Design the film that parts photoresist from drive oil in a dispense pump. A piston moves the oil, and the film passes the motion on.

It lies on a steel body, in a round recess of Ø103. A retaining ring with a Ø86 bore clamps its rim, using eight M2.5 screws evenly spaced on a Ø95 circle, which pass through the film. An O-ring seals against each face close to the Ø86 edge.

Inside that, the film is free over Ø83 between two dishes, each 4 mm deep with edges rounded to R35. The oil pushes it 8.1 mL up and 8.1 mL down from flat, once a minute, day and night: about 526,000 cycles a year. Pressure reaches 8.6 bar, but equally on both sides.

Resists contain PGMEA and NMP; 15 to 40 °C. Quantity: 600 a year.

Oil backs the film everywhere, so it has to flex and seal but carries none of the working pressure. That allows a thin, flat piece of foil.

PTFE withstands NMP and the resists. The foil is 0.25 mm thick. Rolled onto an R35 edge, its surface strains by 0.25 / (2 x 35) = 0.36%, and double the thickness would double that. I estimate 5.4 MPa in the film at the ends of the stroke, about half of PTFE's yield. Its life at this rate must be tested.

At Ø102 it drops into the recess with 0.5 mm to spare all round and leaves a rim 8 mm wide under the retainer. The eight holes are Ø2.9, which clears the M2.5 screws and leaves 2 mm of film outside them.

It is laser-cut from skived foil, so it needs neither a mould nor a die. The faces stay as skived, because both O-rings seal on them. Each film is spark-tested for pinholes.

The part in FreeCAD (millimetres):

```python
"""Diaphragm. Flat foil, which bulges 3.4 at 0.09 bar at either stop of the piston. Its surface then bears 5.4 MPa and 0.9%, bending included; PTFE yields at 10 MPa."""

import math

import FreeCAD as App
import Part
from FreeCAD import Vector

M2_5 = (2.5, 0.45)
CLEAR = {M2_5: 2.9}
RETAINER_CIRCLE = 95
DIAPHRAGM_D, DIAPHRAGM_T = 102, 0.25


def circle(d, count, start=0):
    angles = [math.radians(start + i * 360 / count) for i in range(count)]
    return [Vector(d / 2 * math.cos(a), d / 2 * math.sin(a), 0) for a in angles]


RETAINER_SCREWS = circle(RETAINER_CIRCLE, 8, 22.5)

part = Part.makeCylinder(DIAPHRAGM_D / 2, DIAPHRAGM_T)
holes = [Part.makeCylinder(CLEAR[M2_5] / 2, DIAPHRAGM_T + 2, p - Vector(0, 0, 1)) for p in RETAINER_SCREWS]
part = part.cut(holes)

result = part
Part.show(result)
```
